Six punch tubes stand like spokes on a turret. This is the body that holds them, 60° apart. Datum: turret axis and mid-width, mm.

- Tubes: shank 7.515 in diameter, pressed in, ending in a 118° cone that narrows to 5.6 and whose 7.3 mm edge must rest at radius 8.2. Tips must agree within 0.1.
- Slugs up to 4.8 across must drop from each tube to the centre.
- Bearings: from each side a knurled spigot, 12.05 in diameter and 2.88 long, is pressed in up to a 13.85 shoulder.
- Cheeks: 11.46 apart, edge radius 14.3.
- Click spring: a nose of 1.6 radius presses on the front face at radius 11.4 with about 10 N. Seen from the front, its stops lie 24.85° anticlockwise of each tube.

A cut pushes one tube inward with 635 N. The user turns the hub by thumb. 100,000 a year.

Almost everything here is round or drilled, so I turn it from free-cutting steel 11SMnPb30, drill and ream the seats in an indexing jig, and mill the grooves. Nickel keeps off rust.

The hub is 11.06 mm wide, 0.2 mm clear of each cheek, and 27.5 mm in diameter, just inside the cheek's edge. The seats are one 7.5 mm reamer size. Their coned floors carry the cutting load on about 17 mm² of tube heel, or 37 MPa. At radius 8.2 mm there is still 1.7 mm of metal between neighbouring seats. The jig must hold those floors within 0.05 mm, since they set the tips.

A 5.1 mm hole runs from each floor into the 12 mm bore for the slugs. Six radial 90° grooves, 1.4 mm deep, lie between the seats. The nose touches both flanks, so there is no play, and it lifts 0.73 mm to leave. Chamfers of 0.3 mm lead the spigots in.

The model, in OpenSCAD:

```openscad
// Hub.

$fn = 96;

SHEET = 1.52;
PLAY = 0.2;
SWING = 23.5;
JAW_SLOPE = 20;
TURRET_LEVER_W = 14.5;  // over the outsides of the two cheeks
TURRET_REACH = 48.6;
TURRET_ANGLE = 114;
TUBE_PHASE = 259;
TUBES = [[2.0, 4], [2.5, 4.5], [2.8, 5], [3.2, 5], [4.0, 5.5], [4.8, 6.5]];  // hole cut and root of the taper, clockwise
STEP = 360 / len(TUBES);
HUB_D = 27.5;
HUB_BORE = 12;
HUB_W = TURRET_LEVER_W - 2 * (SHEET + PLAY);
HUB_CHAMFER = 0.3;
SEAT_D = 7.5;
SEAT_FLOOR = 8.2;
SEAT_REAMED = 0.1;
SEAT_POINT = 118;
SLUG_HOLE = 5.1;
SLUG_HOLE_END = 4.5;
CLICK_R = 11.4;  // radial 90 degree grooves for the leaf's nose
GROOVE_FROM = 9;
GROOVE_DEPTH = 1.4;
LEAF_SCREW = [-2.4, 15.8];
eps = 0.01;

function polar(r, angle) = r * [cos(angle), sin(angle)];

TURRET_AT = polar(TURRET_REACH, TURRET_ANGLE);
TO_SCREW = LEAF_SCREW - TURRET_AT;
WINDOW_ANGLE = atan2(TO_SCREW.y, TO_SCREW.x) + acos(CLICK_R / norm(TO_SCREW));  // the leaf lies square to the groove under its nose
INDEX = 270 - JAW_SLOPE - SWING + STEP - TUBE_PHASE;  // the turn that brings the second tube square to the anvil
GROOVE_PHASE = (WINDOW_ANGLE - INDEX - TUBE_PHASE) % STEP;

// A V groove along +X with a half cone at its inner end
module groove() {
    hull()
        for (x = [GROOVE_FROM, GROOVE_FROM + HUB_D / 2])
            translate([x, 0, HUB_W / 2 - GROOVE_DEPTH])
                cylinder(h = GROOVE_DEPTH + eps, r1 = 0, r2 = GROOVE_DEPTH + eps);
}

// Seat, drill point and slug hole, turned about the tube's axis
SINK_R = SEAT_D / 2 - SEAT_REAMED;
SINK_END = SEAT_FLOOR - (SINK_R - SLUG_HOLE / 2) / tan(SEAT_POINT / 2);

module seat() {
    rotate([0, 90, 0])
        rotate_extrude()
            polygon([
                [0, SLUG_HOLE_END],
                [0, HUB_D],
                [SEAT_D / 2, HUB_D],
                [SEAT_D / 2, SEAT_FLOOR],
                [SINK_R, SEAT_FLOOR],
                [SLUG_HOLE / 2, SINK_END],
                [SLUG_HOLE / 2, SLUG_HOLE_END]
            ]);
}

// Bored disc with all four rims chamfered
module blank() {
    wall = (HUB_D - HUB_BORE) / 2;
    rotate_extrude()
        translate([HUB_BORE / 2, -HUB_W / 2])
            hull() {
                translate([0, HUB_CHAMFER])
                    square([wall, HUB_W - 2 * HUB_CHAMFER]);
                translate([HUB_CHAMFER, 0])
                    square([wall - 2 * HUB_CHAMFER, HUB_W]);
            }
}

module hub() {
    difference() {
        blank();
        for (k = [0 : len(TUBES) - 1]) {
            rotate(-k * STEP) seat();
            rotate(GROOVE_PHASE + k * STEP) groove();
        }
    }
}

hub();
```
